- Job: takes the cold from the first stage of a cryopump's cold head and passes it to a radiation shield. About 20 W at 77 K.
- Datum: the upward face that carries the shield, height 0.
- Cold source: an upright 304L cylinder, 51.9 mm outside, wall 0.95 mm. A steel ring of the same diameter closes it, with its top at -2 mm. Cold helium sweeps the inside up to -10 mm.
- A second cylinder, 26 mm across, rises through the middle.
- Shield: flat floor with a 46 mm centre hole, on indium foil 77 mm across. Six M3 screws from above on a 68 mm circle, at 30° and every 60° on.
- A twisted sensor pair, 1.2 mm thick, comes up from below at 180° and must cross to the middle under the shield, which is lifted off without disturbing it.
- High vacuum; no trapped air.
- 400 a year.

The shield's seat lies above the cold gas, so a plain disc would touch only the cylinder's idle end. I therefore give the disc a sleeve that reaches down to -36 mm. Over the 26 mm that gas sweeps, 20 W crosses the steel with a drop of 20 × 0.00095 / (8 × 0.0042) = 0.6 K.

OFHC copper conducts well at 77 K and suits vacuum brazing. The part is round, so it is turned from bar, and the lead's path is milled afterwards.

The 52 mm bore leaves a 0.05 mm braze gap. A 2 mm lip at the top, open to 46 mm, lands on the steel ring and sets the height. The sleeve is 3 mm thick.

The flange is 78 mm across, just over the foil, and 8 mm thick. Its six M3 threads go right through, so they trap no air.

At 180°, midway between two screws, a 4 mm notch brings the leads up through the flange. A groove 4 mm wide and 2.1 mm deep takes them inward, 0.9 mm below the shield's seat.

CAD program (CadQuery, mm):

```python
"""First station."""

import cadquery as cq

TUBE_1 = 51.9
STATION_T = 8
SLEEVE_1 = 58
STATION_1_D = 78
STATION_1_BORE = 46
DUCT_W, DUCT_DEPTH, NOTCH_R = 4, 2.1, 34

sleeve_r = SLEEVE_1 / 2
station_r = STATION_1_D / 2
tube_r = (TUBE_1 + 0.1) / 2
bore_r = STATION_1_BORE / 2

part = (
    cq.Workplane("XZ")
    .polyline([
        (sleeve_r - 0.5, -36),
        (sleeve_r, -35.5),
        (sleeve_r, -STATION_T),
        (station_r, -STATION_T),
        (station_r, -0.5),
        (station_r - 0.5, 0),
        (bore_r, 0),
        (bore_r, -2),
        (tube_r, -2),
        (tube_r, -35.5),
        (tube_r + 0.5, -36),
    ])
    .close()
    .revolve(360, (0, 0), (0, 1))
)

shield_screws = (
    cq.Workplane("XY")
    .polarArray(34, 30, 360, 6)
    .circle(3 / 2)
    .extrude(-STATION_T)
)
part = part.cut(shield_screws)

for r, depth in ((NOTCH_R, STATION_T), (0, DUCT_DEPTH)):
    slot = (
        cq.Workplane("XY")
        .center(-station_r, 0)
        .slot2D(2 * (station_r - r) + DUCT_W, DUCT_W)
        .extrude(-depth)
    )
    part = part.cut(slot)

result = part
```
